- Seals a mower's height-adjustable cutter to the body above it, against hose jets and clippings.
- Datum: the cutter's axis, at the underside of its motor cup; z up, mm.
- Body floor: z44 in the middle position, z24 and z64 at the ends of travel. No rotation.
- Lower clamp: a 0.8 gap from radius 30.5 outward, just below z0, with a groove in its lower face at radius 34, 4 wide, 0.8 deep.
- Upper clamp: a 0.8 gap under the floor, from radius 66 to the screws' spacers at 75.5, with a like groove at radius 71.5.
- Inside it: a cup and tower up to 87 across. Outside it, at the top: a ring with a bore of 132.
- The cutter must sink by its own 8 N.
- Ozone, sun, grass juice, cold mornings. 100,000 a year.

The wall has to fold easily, because only 8 N pull it out. I use soft EPDM, which stands ozone and weather, 0.8 mm thick. I estimate 2 N at full stretch, to be tested.

The folds swing between about 51 and 62 mm radius, and the straight neck above them stands at 64 mm, inside the ring's bore and clear of the tower. It is moulded at the middle height, so it works 20 mm either way. At full length each of the five flanks rises 11.6 mm against 7.6 mm as moulded. Its 14 to 16 mm of rubber can't lengthen for that, which would take tens of newtons. It straightens instead, and shifts the folds by about 2 mm in radius: 3 to 4% stretch round them.

Each end is a flat lip that fills its 0.8 mm gap. A bead 1.3 mm high under each lip goes into the 0.8 mm groove and is squeezed by 0.5 mm, so it seals on a line even where the clamp bows a little.

Two mould halves close round a mandrel. The necks stretch by about two tenths when it is stripped off.

CAD program (CadQuery, mm):

```python
"""Bellows. z = 0 lies at the blades, 26 mm under the motor cup's underside; FLOOR_Z and CUT_Z are heights over the ground."""

import cadquery as cq

FLOOR_Z = 110
CUT_Z = 40
CUP_Z = 26
BELLOWS_R = (48, 65)
BELLOWS_T = 0.8
BEAD_R = (34, 71.5)
BEAD = 1.3


def bellows_line():
    """The middle of the bellows' wall, from its lip under the cup to its flange under the body's floor."""
    low, high = CUP_Z - BELLOWS_T / 2, FLOOR_Z - CUT_Z - BELLOWS_T / 2
    small, large = BELLOWS_R
    folds = [(large - 1 if k % 2 else small + 1, low + (high - low - 6) * k / 5) for k in range(1, 6)]
    return [(BEAD_R[0] - 2.5, low), (small, low), *folds, (large - 1, high), (BEAD_R[1] + 3, high)]


def make_bellows():
    """Thin and soft (50 Shore A): an estimated 2 N stretch it to the lowest cut, and the cutter weighs 8 N."""
    line = bellows_line()
    middle = cq.Wire.makePolygon([cq.Vector(r, 0, z) for r, z in line]).fillet(1.6)
    bellows = (
        cq.Workplane("XZ")
        .add(middle.offset2D(BELLOWS_T / 2, "arc"))
        .toPending()
        .revolve(360, (0, 0, 0), (0, 1, 0))
    )
    for r, (_, z) in zip(BEAD_R, (line[0], line[-1])):
        bead = (
            cq.Workplane("XZ")
            .moveTo(r - BEAD, z)
            .threePointArc((r, z - BELLOWS_T / 2 - BEAD), (r + BEAD, z))
            .close()
            .revolve(360, (0, 0, 0), (0, 1, 0))
        )
        bellows = bellows.union(bead)
    return bellows


result = make_bellows()
```
